A post on a vertical spindle must turn 90° and stop dead at both ends. Design the plate that does this, fixed for good to the spindle, under the post's lever.

Heights are from the bearing's top face, 32 mm across, on which your plate turns. Angles run anticlockwise from the lever's arm, seen from above.

- Spindle: 20 mm up to height 0, then an 18 mm spigot.
- Lever: lies flat on your plate.
- Post bolts: two M10 heads hang 8.6 below the lever, 35 either side of the axis on the lever's line. A socket must reach them from below.
- Frame: its top is at -4.
- Fixed stop pin: 10 mm in diameter, centred 50.5 from the axis, top at 3.5. It must meet the plate when it stands at 210° and at 120°.

The hand can put 75 N m into either stop. Outdoors, iced. 4,500 a year.

Two lugs on a round flange do the stopping, and the fixed pin runs between them. Each lug's face is set 5 mm, the pin's radius, off the line to the pin's centre, so the travel is exactly 90°.

At 50.5 mm, 75 N m is 1.49 kN. It acts about 19 mm outside the 64 mm flange, on a lug 16 mm wide and 6 mm thick: 1,490 x 19 / 256 = 110 MPa. S355 leaves room for knocks. The lugs reach a radius of 54 mm, past the contact point.

The thickness of 6 mm also lifts the lever, so that the bolt heads clear the frame by 1.4 mm. Two notches of 24 mm diameter let a socket onto those heads.

The plate is laser cut. Its 18.2 mm hole is countersunk to 26 mm for the weld to the spigot, which is dressed flush so that the lever lies flat.

The model, in FreeCAD:

```python
"""Stop plate."""

import math
import FreeCAD as App
import Part
from FreeCAD import Vector

WELD_PLAY = 0.2
ROOT_R = 3
MAIN_SWING = 90
STOP_PLATE_D, STOP_PLATE_T, STOP_LUG_W, STOP_LUG_R = 64, 6, 16, 54
STOP_PIN_D = 10
STOP_PIN_ANGLE = 75
SPIGOT_D = 18
WELD_SINK = 26  # across the countersink, in which the spigot is welded; the weld is dressed flush
ACCESS_D = 24
LEVER_ANGLE = 270 - MAIN_SWING / 2
BASE_BOLTS = 70


def on_circle(shape, diameter):
    """The upright edges of a plate that lie on this circle about its origin."""
    edges = []
    for e in shape.Edges:
        c = e.CenterOfMass
        upright = e.BoundBox.ZLength > 1
        if upright and abs(math.hypot(c.x, c.y) - diameter / 2) < 0.01 and abs(c.y) > 1:
            edges.append(e)
    return edges


def stop_plate_blank():
    """The spindle's flange, under the lever. It is notched for the post's bolts, and the stop pin runs between its two lugs."""
    middle = STOP_PIN_ANGLE - LEVER_ANGLE - MAIN_SWING / 2
    plate = Part.makeCylinder(STOP_PLATE_D / 2, STOP_PLATE_T)
    lugs = []
    for side in (-1, 1):
        y = side * (STOP_PIN_D + STOP_LUG_W) / 2 - STOP_LUG_W / 2
        lug = Part.makeBox(STOP_LUG_R, STOP_LUG_W, STOP_PLATE_T, Vector(0, y, 0))
        lugs.append(lug.rotated(Vector(0, 0, 0), Vector(0, 0, 1), middle + side * MAIN_SWING / 2))
    plate = plate.multiFuse(lugs)
    plate = plate.common(Part.makeCylinder(STOP_LUG_R, STOP_PLATE_T)).removeSplitter()
    plate = plate.makeFillet(ROOT_R, on_circle(plate, STOP_PLATE_D))
    for x in (-BASE_BOLTS / 2, BASE_BOLTS / 2):
        plate = plate.cut(Part.makeCylinder(ACCESS_D / 2, STOP_PLATE_T, Vector(x, 0, 0)))
    return plate.cut(Part.makeCylinder((SPIGOT_D + WELD_PLAY) / 2, STOP_PLATE_T))


hole_r = (SPIGOT_D + WELD_PLAY) / 2
sink_depth = WELD_SINK / 2 - hole_r  # 90 degree countersink
sink = Part.makeCone(hole_r, WELD_SINK / 2, sink_depth, Vector(0, 0, STOP_PLATE_T - sink_depth))

result = stop_plate_blank().cut(sink)
Part.show(result)
```
